The sprue gripper has to hang lower than the arm's end, and this piece makes up the distance.

Measure down from the underside of the arm's head, z = 0, with x and y from its middle. Two M5 screws come through the head at y ±9, x 0, and reach 12 mm below it. The head's own two screws go up into the arm at x ±13.5, y 0, from 10 mm counterbores in its underside, which must stay open. The gripper's top is at z −73, with a central M8 stud 12 mm long; a 4 mm nut on the stud locks the gripper at the chosen angle. The gripper's body is 36 x 24 mm.

The jaws hold the sprue at z −154.5 and tear it loose with up to 154 N along y. An emergency stop adds about 30 N along x. Warm, oily air above the mould. 300 a year.

The pull on the sprue is the load that counts: 154 N x 154.5 mm = 23.8 N m at the head, along y. So the bar stands with its long side that way, 34 mm by 16. The stress is only 7.7 MPa. What the width really buys is leverage for the screws: prised over the edge at y 17, the farther M5, 26 mm away, takes under 1 kN.

Across, 16 mm leaves 4 mm of metal on each side of the M8 thread. The length is 69 mm, the 73 mm drop less the lock nut. That puts 8 mm of stud in the thread, one full diameter.

It is a plain piece of 6061 bar, sawn, with threads 14 mm deep tapped from both ends in a jig, and anodised. Another drop needs only another saw length.

CAD program (CadQuery, mm):

```python
"""Gripper stem. Here z counts up from its lower end; the head's underside is at z = 69."""

import cadquery as cq

PITCH = {3: 0.5, 4: 0.7, 5: 0.8, 6: 1, 8: 1.25, 10: 1.5}  # ISO coarse threads
UP = (0, 0, 1)
DOWN = (0, 0, -1)
STEM = (16, 34, 69)
STEM_SCREW = 9


def drilled(body, points, way, d, depth):
    for p in points:
        plane = cq.Plane(origin=p, xDir=(1, 0, 0), normal=way)
        body = body.cut(cq.Workplane(plane).circle(d / 2).extrude(depth))
    return body


def tapped(body, points, way, d, depth):
    """A blind thread, and its core hole three pitches deeper."""
    pitch = PITCH[d]
    body = drilled(body, points, way, d, depth)
    return drilled(body, points, way, round(d - pitch + 0.01, 1), depth + 3 * pitch)


stem = cq.Workplane("XY").box(*STEM, centered=(True, True, False))
stem = tapped(stem, [(0, s * STEM_SCREW, STEM[2]) for s in (-1, 1)], DOWN, 5, 14)
stem = tapped(stem, [(0, 0, 0)], UP, 8, 14)

result = stem
```
